- Front wall of a display cabinet's base; the same board closes the back. 1,000 a year, black.
- Datum: shop floor and the board's centre line. Its outer face lies 225 mm from the cabinet's centre.
- The cabinet's frame rests on top at 310 mm, on flanges that reach in to 220.5 mm from the centre.
- Two side boards, 18 mm thick and 438 mm long, meet it at the ends. Their outer faces are 225 mm from the centre line, and they are glued.
- A base board 431 mm square and 18 mm thick comes in from below, its underside 11 mm above the floor. It carries the feet and pushes up on the four walls.
- The feet's hexagons end 8 mm above the floor and are turned with a spanner from outside.
- Full cabinet: 127 kg, shared by four walls.

Flat, painted and needed by the thousand, this is a routed sheet part: 18 mm MDF, machined from the inside only, then painted black with the glue faces masked.

The board is 450 mm wide and 301 mm high. It starts 9 mm above the floor, so a spanner passes under it to the feet.

Each end has a rebate 18 mm wide and 12 mm deep that takes a side board. It squares the joint, adds glue area and leaves only a 6 mm edge showing at the side.

A third rebate, 9 mm deep, runs along the bottom up to 29 mm. The base board's top meets its shoulder there, so the weight passes by contact and not through screws. With 1,250 N on four shoulders about 414 mm long and 8.5 mm wide, the pressure is 0.09 MPa. The base board keeps 0.5 mm of room at each edge.

CAD program (CadQuery, mm):

```python
"""Plinth front. The back is the same board.

It lies with its inside up; y is the height above the floor.
"""

import cadquery as cq

FRAME_Z = 310
PLINTH = 450
BOARD = 18
PLINTH_LIFT, CORNER_REBATE, FLOOR_REBATE, FLOOR_Z = 9, 12, 9, 11  # a spanner reaches the feet under the plinth
PLINTH_H, FLOOR_TOP = FRAME_Z - PLINTH_LIFT, FLOOR_Z + BOARD
STAND = (True, False)

board = (
    cq.Workplane("XY", origin=(0, PLINTH_LIFT, 0))
    .rect(PLINTH, PLINTH_H, centered=STAND)
    .extrude(BOARD)
)
floor_rebate = (
    cq.Workplane("XY", origin=(0, 0, BOARD))
    .rect(PLINTH, FLOOR_TOP, centered=STAND)
    .extrude(-FLOOR_REBATE)
)
corner_rebates = (
    cq.Workplane("XY", origin=(0, 0, BOARD))
    .pushPoints([(-(PLINTH - BOARD) / 2, 0), ((PLINTH - BOARD) / 2, 0)])
    .rect(BOARD, FRAME_Z, centered=STAND)
    .extrude(-CORNER_REBATE)
)

result = board.cut(floor_rebate).cut(corner_rebates)
```
